A cable chain lies on its side on a fixed shelf while a bridge travels 396 mm beneath. Something on the bridge has to reach the chain's moving end and tow it. 150 a year.

Datum: the bridge's top face, the shelf's free edge (x, positive over the shelf) and the bridge's front face (y).
- The shelf is 1.5 thick, with its underside 8 above the bridge.
- The chain's end bracket is 21 wide and 16 high. It hangs from above, with its upper face 26.5 above the bridge, and has M3 screws at x 12, y 5 and 15, driven from below.
- M3 threads in the bridge: x 32 and 46, y 14.
- The roof is 33.5 above the bridge.
- Towing takes less than 10 N, along y.

The shelf lies between the bridge and the chain, so the arm has to go round its edge. A strip of 2 mm steel, 24 wide, is laser-cut and bent twice into a C. The riser passes 4 mm outside the shelf, the lower leg runs 6 mm beneath it, and the upper leg covers the bracket from above. The upper leg's top is 28.5 above the bridge, 5 below the roof.

The 10 N pull acts along the strip's width, about 16 mm above the lower leg. It twists that leg with 10 x 16 = 160 N mm, which is at most about 11 MPa where the leg is pierced.

The upper leg has two 4.2 mm holes for clinch nuts, because a thread in 2 mm sheet would be weak and a loose nut would need a spanner to hold it. The bracket's screws come from below, so the lower leg has two 6.5 mm holes in line with them for screws and driver. The bracket is fitted before the arm goes on the bridge.

CAD program (CadQuery, mm):

```python
"""Chain arm. Stands on the bridge, and holds the Y chain's moving end just above the shelf.

Here the shelf's free edge is at x = 284, the bridge's front face at y = 0 and its top face at z = 53.
"""

import cadquery as cq

CLEAR = {3: 3.4, 4: 4.5, 5: 5.5}
COUNTERBORE = {3: 6.5, 4: 8, 5: 10}
CLINCH = {3: (4.2, 6.3, 1.5), 4: (5.4, 7.9, 2)}  # self-clinching nuts: hole, body, height


def grid(us, vs):
    return [(u, v) for u in us for v in vs]


SKIN = 1.5
CHAIN_D = 16
CHAIN_END_SCREWS = (9, 19)
Y_CHAIN_R = 50
Y_CHAIN_X = 396
Y_CHAIN_TOW = 614
Y_CHAIN_RUN_X = Y_CHAIN_X - 2 * Y_CHAIN_R
Y_TRAY_X = Y_CHAIN_RUN_X - 12
Y_TRAY_Z = 756
Y_CHAIN_Z = Y_TRAY_Z + SKIN + CHAIN_D / 2
BRIDGE_Y, BRIDGE_Z = 618, 695
BEAM_Z = (-73, 53)
TOW_T, TOW_Y, TOW_SCREWS = 2, (-1, 23), grid((316, 330), [14])  # the arm that tows the Y chain reaches round the shelf's edge
TOW_X, TOW_Z = Y_TRAY_X - 4 - TOW_T, Y_CHAIN_Z + CHAIN_D / 2 + 1 - BRIDGE_Z


def drilled(points, z, d, depth):
    """Round cutters at the points, from z upward, or downward if depth is negative."""
    return cq.Workplane("XY", origin=(0, 0, z)).pushPoints(points).circle(d / 2).extrude(depth)


low, top, bracket = BEAM_Z[1], TOW_Z + TOW_T, [(Y_CHAIN_RUN_X, Y_CHAIN_TOW - BRIDGE_Y + y) for y in CHAIN_END_SCREWS]
top_end, low_end = Y_CHAIN_RUN_X + 11, TOW_SCREWS[-1][0] + 6
inner, outer = TOW_T, 2 * TOW_T  # radii of the bends

arm = (
    cq.Workplane("XZ", origin=(0, TOW_Y[1], 0))
    .moveTo(top_end, top)
    .lineTo(TOW_X + outer, top)
    .tangentArcPoint((-outer, -outer))
    .lineTo(TOW_X, low + outer)
    .tangentArcPoint((outer, -outer))
    .lineTo(low_end, low)
    .lineTo(low_end, low + TOW_T)
    .lineTo(TOW_X + TOW_T + inner, low + TOW_T)
    .tangentArcPoint((-inner, inner))
    .lineTo(TOW_X + TOW_T, top - TOW_T - inner)
    .tangentArcPoint((inner, inner))
    .lineTo(top_end, top - TOW_T)
    .close()
    .extrude(TOW_Y[1] - TOW_Y[0])
    .cut(drilled(TOW_SCREWS, low, CLEAR[3], TOW_T))
    .cut(drilled(bracket, top, CLINCH[3][0], -TOW_T))
    .cut(drilled(bracket, low, COUNTERBORE[3], TOW_T))  # the bracket's screws and their driver pass here
)

result = arm
```
